A sprung pin locks the swivelling head of a glass lifter. Design the housing that guides it. Heights are from the top face of the lug it stands on.

The lug is 20 thick with a 34 hole. The pin is 24.92 in diameter from -38 up to a shoulder at 26, then 15 up to a step at 52, then a 10 mm stem with a hand knob, when home. It must draw back 18 and stop there. It engages a plate lying between -22 and -34, and takes up to 42 kN sideways from it.

The spring is 20 outside, 58 long when free, 1.3 N/mm. It sits on the shoulder and should press with 15 to 20 N when the pin is home. Pin and spring are put in from below. A heavy plate stands 28 from the pin's axis. Rain and dust; 60 a year.

Sideways load decides the lower end. The housing continues through the lug as a 33.9 spigot, 20 long, so the guide reaches to within 2 mm of the locked plate and the pin has little overhang. The spigot's wall is only about 4.5, but the lug surrounds it and takes the 42 kN.

Above the lug the body is 40 in diameter. That gives a shoulder to seat and weld on, and leaves 8 to the heavy plate. It is turned from S355 bar, which welds readily to the lug. The weld can draw the bore in, and the pin has only 0.08 of play, so the bore is reamed to 25 again after welding, from below up to 45: the pin's shoulder rises to 44.

The 25 mm bore is open below for assembly and ends in a floor at 70. This one face does two jobs. It leaves the spring 44 long, for about 18 N, and it meets the pin's step after exactly 18 of travel.

A 6 mm roof with a 10.3 hole guides the stem and keeps most dirt out. Its top, at 76, is where the knob comes to rest.

CAD program (CadQuery, mm):

```python
"""Index body."""

import cadquery as cq

HEAVY = 20
LEAD_IN = 0.8  # chamfer on the spigot's end
INDEX_D = 25
INDEX_SPIGOT, INDEX_BODY_D, INDEX_FLOOR, INDEX_TOP, INDEX_STEM = 34, 40, 70, 76, 10  # the plunger, from the top of its lug


def index_body_profile():
    bore, stem, spigot, r, e = INDEX_D / 2, INDEX_STEM / 2 + 0.15, INDEX_SPIGOT / 2 - 0.05, INDEX_BODY_D / 2, LEAD_IN
    return [(bore, -HEAVY), (spigot - e, -HEAVY), (spigot, e - HEAVY), (spigot, 0), (r, 0), (r, INDEX_TOP - 2), (r - 2, INDEX_TOP), (stem, INDEX_TOP), (stem, INDEX_FLOOR), (bore, INDEX_FLOOR)]


def make_index_body():
    return cq.Workplane("XZ").polyline(index_body_profile()).close().revolve(360, (0, 0, 0), (0, 1, 0))


result = make_index_body()
```
